Cooling water runs along one side of a gas injector and must come back along the other. This part links the two sides above the injector's cover.

Two tube ends, 6.35 mm outside with a 0.9 mm wall, point straight up. They are 41.6 mm apart and end 20 mm above the cover. Both joints must stay tight, because the wafers pass under the injector.

The part stands in a bay 71 mm wide, centred between the two tube ends. Above it the bay is free to at least 150 mm over the cover.

It carries 2 l/min at 65 to 71 °C and up to 6 bar. The shop bends this size of tube to a centreline radius of 12 mm. We build 120 injectors a year, with one crossover in each.

A bent tube makes the link with only the two welds that are needed anyway; fittings would add joints that can leak. It is 316L, 6.35 x 0.9 mm like the ends it meets, so the welds join equal walls and the bore has no step.

The shape is an upside-down U with two 90° bends at the shop's 12 mm radius. Its legs are 41.6 mm apart and its top lies 27 mm above the joints, measured on the centreline. This leaves 15 mm of straight tube on each leg, for the bender's clamp and for welding clear of the bend. The bay has height to spare, so nothing is gained by making it lower.

Across the bay the tube measures 41.6 + 6.35 = 48 mm, which leaves over 11 mm on each side. Water pressure hardly loads it: 0.6 MPa x 4.55 / (2 x 0.9) = 1.5 MPa in the wall.

The part in OpenSCAD (millimetres):

```openscad
// Crossover. The cover's top lies at z = 65, the middle of the bay's width at y = 0.

$fn = 96;

LINE_D = 6.35;
LINE_WALL = 0.9;
LINE_R = 12;
COOL_X = 110;
COOL_Y = 20.8;
STUB_Z = 85;
CROSSOVER_Z = 112;
eps = 0.01;

// Stations along the centreline: [y, z, angle turned from straight up]
function bend(y, from) = [
    for (i = [0 : $fn / 4])
        let (a = from + i * 360 / $fn)
        [y - LINE_R * cos(a), CROSSOVER_Z - LINE_R + LINE_R * sin(a), a]
];

function stations(extra) = concat(
    [[-COOL_Y, STUB_Z - extra, 0]],
    bend(-COOL_Y + LINE_R, 0),
    bend(COOL_Y - LINE_R, 90),
    [[COOL_Y, STUB_Z - extra, 180]]
);

// Solid round bar along the crossover, lengthened by extra at both ends
module line(d, extra = 0) {
    path = stations(extra);
    n = $fn;
    last = len(path) - 1;

    points = [
        for (s = path, j = [0 : n - 1])
            let (t = j * 360 / n, u = d / 2 * sin(t))
            [COOL_X + d / 2 * cos(t), s[0] - u * cos(s[2]), s[1] + u * sin(s[2])]
    ];
    sides = [
        for (i = [0 : last - 1], j = [0 : n - 1])
            let (k = (j + 1) % n)
            [i * n + j, i * n + k, (i + 1) * n + k, (i + 1) * n + j]
    ];
    ends = [
        [for (j = [n - 1 : -1 : 0]) j],
        [for (j = [0 : n - 1]) last * n + j]
    ];

    polyhedron(points = points, faces = concat(sides, ends), convexity = 4);
}

difference() {
    line(LINE_D);
    line(LINE_D - 2 * LINE_WALL, eps);
}
```
